On this rover a small servo hangs by its output horn, so its case turns and takes two distance sensors with it. The part wanted here joins the case to the sensors' brackets. Origin: the servo's axis, at the underside of its ears; x forward, z up.

- Case: 22.8 x 12.2 mm, from x -16.7 to 6.1, reaching 19 mm below the ears. Its lead leaves the bottom at x 3.
- Ears: from x -21.5 to 10.9, with holes at x -19.2 and 8.6 for 2 mm tapping screws that go 5.5 mm deep.
- The brackets lie on flat sides at y ±11. Each is held by two M4 screws at x -11 and -2.5, z -13, which enter 4 mm and are undone often.
- Nothing may stand above the ears' underside.
- Blocked, the servo pushes with 0.18 N m.
- Eighteen a year, indoors.

A block round the case does it: 35 mm long, 22 wide and 20 deep, with a pocket right through so that the lead can leave below. At eighteen a year I print it in PA12 powder, which needs no supports and no mould.

The pocket is 23.4 x 12.8 mm, 0.3 mm clear all round, with its long upper edges chamfered to let the case in. The ears rest on the top face. Their screws bite into 1.6 mm holes, 6.5 mm deep. A stalled servo loads each by 0.18 / 0.0278 = 6.5 N, which is little.

The brackets' screws come out often, and threads cut in nylon would wear. The 4.6 mm side walls therefore have 5 mm holes for melted-in M4 inserts, 4 mm long, which end 0.6 mm short of the pocket.

At the back only the ear's screw needs the length, so below a ledge the block is 3 mm shorter.

The model, in FreeCAD:

```python
"""Servo cradle."""

import FreeCAD as App
import Part
from FreeCAD import Vector

SERVO_L = 22.8
SERVO_W = 12.2
SERVO_AXIS = 6.1
SERVO_HOLES = (-19.2, 8.6)
CRADLE_X0, CRADLE_X1, CRADLE_W, CRADLE_H, CRADLE_LEDGE = -23, 12, 22, 20, 8
CHEEK_SCREWS = (-11, -2.5)
CHEEK_SCREW_Z = -13
INSERT_HOLE = 5

tail = CRADLE_X0 + 3
profile = [(CRADLE_X0, 0), (CRADLE_X0, -CRADLE_LEDGE), (tail, -CRADLE_LEDGE - 3), (tail, -CRADLE_H), (CRADLE_X1, -CRADLE_H), (CRADLE_X1, 0)]
points = [Vector(x, -CRADLE_W / 2, z) for x, z in profile]
cradle = Part.Face(Part.makePolygon(points + points[:1])).extrude(Vector(0, CRADLE_W, 0))

pocket_l = SERVO_L + 0.6
pocket_w = SERVO_W + 0.6
pocket_x = SERVO_AXIS - SERVO_L / 2
cradle = cradle.cut(Part.makeBox(pocket_l, pocket_w, CRADLE_H, Vector(pocket_x - pocket_l / 2, -pocket_w / 2, -CRADLE_H)))

# long edges of the pocket's mouth
mouth = [e for e in cradle.Edges
         if abs(e.CenterOfMass.z) < 1e-4 and abs(abs(e.CenterOfMass.y) - pocket_w / 2) < 1e-4]
cradle = cradle.makeChamfer(0.5, mouth)

holes = [Part.makeCylinder(0.8, 6.5, Vector(x, 0, -6.5)) for x in SERVO_HOLES]
holes += [Part.makeCylinder(INSERT_HOLE / 2, CRADLE_W, Vector(x, -CRADLE_W / 2, CHEEK_SCREW_Z), Vector(0, 1, 0)) for x in CHEEK_SCREWS]
cradle = cradle.cut(holes)

result = cradle
Part.show(result)
```
